The battery of a robotic mower slides up into a box under the chassis, and a flat hatch closes the box from below. Between them we need one part that keeps splashed water and grass out and stops the battery from rattling.

All outlines share one centre. Sizes in mm:

- Box rim: outside 111.8 x 53.3, inside 107.4 x 48.9.
- Battery: 103.4 x 44.9, about 0.6 kg, resting on this part, with at most 0.4 of free height above it.
- The outlines are keyed. Their left corners are rounder than the right ones: 16.9 and 9.2 at the rim's outside, 12.7 and 5 on the battery.
- With its screws tight, the hatch lies 2 below both the rim and the battery's underside.

The hatch reaches 19 beyond the rim at both ends, but only 1 along the long sides. Both its ends are alike, so it can be screwed on either way round. It is opened rarely, a few times in the mower's life. Quantity: 30,000 a year.

One soft frame can do both jobs, because rim and battery end at the same height. Closed-cell foam does not soak up water, and a steel-rule die cuts it from self-adhesive sheet in one stroke. It is stuck to the hatch, so it comes away with it and cannot be left out.

The sheet is 3 mm thick. In the 2 mm gap it is squeezed by a third, enough to follow small warps of the rim.

The frame measures 113.8 x 55.3 mm outside, at least 1 mm beyond the rim all round, so a slightly misplaced frame still covers it. The opening is 97.4 x 38.9 mm, which leaves at least 3 mm of foam under the battery's edge. There the battery's 6 N rest on about 850 mm2, or 7 kPa, which is light for such foam. Even when the battery has risen through the 0.4 mm above it, the foam is still squeezed by 0.6 mm, a fifth. Soft closed-cell rubber foam takes 14 kPa or more at a quarter, so about 11 kPa at a fifth, which is 9 N against the battery's 6 N. So a new frame keeps the battery pressed upward, but with as little as 3 N to spare: a jolt of half a g can part it from the chassis above, and foam that stays squeezed for years loses some of its push. Whether the battery then rattles is still open. Before the sheet is ordered, a frame aged warm in its 2 mm gap must be tried on rough ground; if the battery rattles, the foam must be firmer. The middle is left open, as it would seal nothing.

The band is 8.2 mm wide along its sides and 11.4 mm across its corners, which are all alike and don't follow the keyed outline.

A keyed frame would seal only one way round, while the hatch goes on both ways. With the hatch turned end for end, its 17.9 mm corners would lie on the rim's 9.2 mm ones and fall about 2.2 mm short. That is the rim's whole width, so water would get in at two corners. All four corners therefore have a radius of 10.2 mm outside, to suit the rim's sharper end, and 9.7 mm at the opening, to suit the battery's rounder one; the frame covers rim and battery either way.

The part in CadQuery (millimetres):

```python
"""Hatch foam."""

import cadquery as cq

CELL_PITCH = 19.5
HOLDER_R = 10.5
PACK = (2 * CELL_PITCH + HOLDER_R + 0.2, CELL_PITCH / 2 + HOLDER_R + 0.2)  # half sizes of the room inside the battery case; all outlines are offset from it
BOX = 6.2
FOAM_T = 3


def prism(inset, radius):
    """A block with the pack's outline moved inward and its upright edges rounded."""
    x, y = PACK
    return (
        cq.Workplane("XY")
        .rect(2 * (x - inset), 2 * (y - inset))
        .extrude(FOAM_T)
        .edges("|Z")
        .fillet(radius - inset)
    )


def hatch_foam():
    """A frame that seals on the rim of the battery's box and cushions the edge of the battery, whichever way round the hatch is."""
    sharp, blunt = 3, HOLDER_R + 0.2  # four like corners each
    return prism(-BOX - 1, sharp).cut(prism(1, blunt))


foam = hatch_foam()

result = foam
```
